- A large name panel in the mast of a forest robot, read from the front, below a crossbar.
- Datum: the middle of the crossbar's upper rear edge.
- It hangs on the crossbar's rear face: 30 mm high, with an 8 mm slot along its middle for M6 hammer nuts.
- A cable tie, 4.8 mm wide and 1.2 mm thick, goes right round the crossbar 62 mm left of the middle, seen from behind. Its lock lies halfway up the rear face, 7 mm high, and stands 5.5 mm off it.
- An inertial unit hangs in the middle of the crossbar's front face, on a bracket 64 mm wide that reaches 76 mm below the datum.
- Brackets stand 213 mm to either side. The body's hatch, with its screw heads, ends 302 mm below the datum and must slide out underneath.
- Artwork at least 350 mm wide and 220 mm high, clear of the crossbar.
- The sign comes off whenever the battery is changed, with gloves on.
- Weather, branches. 20 a year.

Since it comes off at every battery change, it gets only two screws. They sit 150 mm to either side and 15 mm down, on the slot's line. The holes are 7.6 mm for M6, so the panel finds its nuts easily and can grow in the sun; large washers cover them.

The panel is 390 x 296 mm, a little smaller than A3. That leaves 18 mm to the brackets at each side and 6 mm above the hatch's screws. Below the crossbar 266 mm of height remain for print, but the inertial unit's bracket hides the middle of the upper 46 mm. The other 220 mm can be read over the full width, just what the artwork needs; a panel 286 mm high would miss that by 10 mm.

The tie would hold the sheet off the bar, so I cut a notch there, 8 mm wide and 32 mm deep: the bar's 30 mm, the tie below it, and a little air. The sign then lifts away without cutting the tie.

3 mm ASA withstands sun and gives way to branches; the panel weighs about 370 g. It is routed from flat sheet, with a 2 mm cutter for the notch's corners; a laser would melt the edges and give off toxic fumes.

CAD program (CadQuery, mm):

```python
"""Lower sign, drawn flat and seen from behind: the origin is the datum, y points up, and the face z = 0 lies on the crossbar."""

import cadquery as cq

CLEAR = {3: 3.4, 4: 4.5, 5: 5.5, 6: 6.6, 6.35: 7, 8: 9}  # clearance holes
PROFILE_30 = dict(size=30, slot=8.2, lip=2.1, cavity=16.5, shoulder=10, core=6, bore=6.8, corner=3, void=(11.5, 4))  # slot 8, for M6 hammer nuts
BAR = PROFILE_30["size"]
SIGN_T = 3
LOWER_SIGN, LOWER_SIGN_SCREW_Y = (390, 296), 150
LIDAR_TIE_Y = -62
SIGN_NOTCH = (8, BAR + 2)  # the lower sign leaves room for a tie
ENDS = (-1, 1)


def holes(points, d):
    return cq.Workplane("XY").pushPoints(points).circle(d / 2).extrude(SIGN_T)


def sign(size, screws, d):
    sheet = (
        cq.Workplane("XY")
        .center(0, -size[1] / 2)
        .rect(*size)
        .extrude(SIGN_T)
        .edges("|Z")
        .fillet(3)
    )
    return sheet.cut(holes(screws, d))


notch = (
    cq.Workplane("XY")
    .center(LIDAR_TIE_Y, 0)
    .rect(SIGN_NOTCH[0], 2 * SIGN_NOTCH[1])
    .extrude(SIGN_T)
    .edges("|Z")
    .fillet(1)
)
sheet = sign(LOWER_SIGN, [(b * LOWER_SIGN_SCREW_Y, -BAR / 2) for b in ENDS], CLEAR[6] + 1).cut(notch)

result = sheet
```
